This arm carries a knee drive's torque down the outside of the calf. Origin: knee axis; x runs toward the foot, y to the front.

- Drive, on the outer face: six M4 screws on a 13 mm radius at 30°, 90° and so on; two 3 mm dowels on the same radius at 60° and 180°, placed within 0.02 mm.
- A fixed guard floor lies 0.7 mm outside that face, out to a radius of 57.5 mm.
- Tube clamp and spacer, outer face, x 77 to 129, 30 mm wide: M3 screws at x 91.5 and 117.5, y ±11; M2.5 at x 79.5, y ±12.
- Calf cuff, inner face: M4 screws at y ±7, x 98 and 111, or one 13 mm step lower.
- The leg lies against the inner face, so nothing may stand out there.
- 17.4 N m about the axis; the cuff's 116 N acts 60 mm inboard.
- Six a year, light.

All the interfaces lie on two parallel faces, so a flat plate does the job: 5 mm of 7075, laser-cut. A laser can't hold the dowels' 0.02 mm, so every hole is then drilled, reamed or tapped on the mill in one set-up.

The six drive screws are countersunk from the leg's side and end flush. Their sinks go 2.3 mm deep and leave 2.7 mm under the heads. The dowel holes are 3.03 mm, to slip over fixed pins, and stand 120 degrees apart, so the arm fits only one way round.

The hub is 42 mm across and runs into a 35 mm wide arm through 21 mm fillets. A 48 × 17 mm window lightens the free length. In the arm's plane, 17.4 N m puts only 19 MPa on the two 9 mm legs beside it. The cuff's offset twists them harder: 116 N × 60 mm / 26 mm is 268 N across each, or 170 MPa at most.

Three rows of M4 threads give the cuff its two positions. A 6 mm slot between them saves more weight.

The model, in OpenSCAD:

```openscad
// Output arm.

$fn = 96;

BOLT = 4;
CLEAR = 4.5;
ARM_BOLT_R = 13;
ARM_BOLTS = 6;
DOWEL_D = 3;
DOWEL_ANGLES = [60, 180];
PIN_PLAY = 0.03;
ARM_Z0 = -3;
ARM_Z1 = 2;
ARM_HUB = 21;
ARM_W = 35;
ARM_END = 130;
ARM_CORNER_R = 4;
ARM_WINDOWS = [[53, 48, 17], [104, 42, 6]];  // x, length, width
SPACER_X = 77;
SPACER_SCREWS = [for (y = [-12, 12]) [SPACER_X + 2.5, y]];
// the calf cuff takes the upper two rows, or goes one down
CUFF_ROW = 98;
CUFF_PITCH = 13;
CUFF_ROWS = 3;
CUFF_SCREW_Y = 7;
ARM_ROWS = [for (k = [0 : CUFF_ROWS - 1], y = [-CUFF_SCREW_Y, CUFF_SCREW_Y]) [CUFF_ROW + CUFF_PITCH * k, y]];
// the two at y -11 close the slit of the tube clamp
CLAMP_SCREWS = [for (k = [-0.5, CUFF_ROWS - 1.5], y = [-11, 11]) [CUFF_ROW + CUFF_PITCH * k, y]];
ARM_BOLT_ANGLES = [for (k = [0 : ARM_BOLTS - 1]) 360 / ARM_BOLTS * (k + 0.5)];

thick = ARM_Z1 - ARM_Z0;
eps = 0.01;

function polar(r, angle) = [r * cos(angle), r * sin(angle)];

function round_about(r, angles) = [for (a = angles) polar(r, a)];

// Countersink for ISO 10642.
function sunk_d(size) = round((2.24 * size + 0.1) * 10) / 10;

// A hole that sinks against z from the origin.
module hole(d, depth, lead_in = 0) {
    translate([0, 0, -depth - eps])
        cylinder(d = d, h = depth + 2 * eps);
    if (lead_in > 0)
        translate([0, 0, -lead_in])
            cylinder(r1 = d / 2, r2 = d / 2 + lead_in + eps, h = lead_in + eps);
}

module countersunk(size, clear, depth) {
    hole(clear, depth, (sunk_d(size) - clear) / 2);
}

module slot(length, width) {
    hull()
        for (side = [-1, 1])
            translate([side * (length - width) / 2, 0])
                circle(d = width);
}

module arm_outline() {
    difference() {
        // the hub runs into the arm with fillets of its own radius
        offset(r = -ARM_HUB) offset(delta = ARM_HUB)
            union() {
                offset(r = ARM_CORNER_R) offset(delta = -ARM_CORNER_R)
                    translate([0, -ARM_W / 2])
                        square([ARM_END, ARM_W]);
                circle(ARM_HUB);
            }
        for (w = ARM_WINDOWS)
            translate([w[0], 0])
                slot(w[1], w[2]);
    }
}

difference() {
    linear_extrude(thick)
        arm_outline();

    for (set = [
        [round_about(ARM_BOLT_R, DOWEL_ANGLES), DOWEL_D + PIN_PLAY],
        [ARM_ROWS, 4],
        [CLAMP_SCREWS, 3],
        [SPACER_SCREWS, 2.5]
    ])
        for (p = set[0])
            translate([p[0], p[1], thick])
                hole(set[1], thick);

    for (p = round_about(ARM_BOLT_R, ARM_BOLT_ANGLES))
        translate(p)
            rotate([180, 0, 0])
                countersunk(BOLT, CLEAR, thick);
}
```
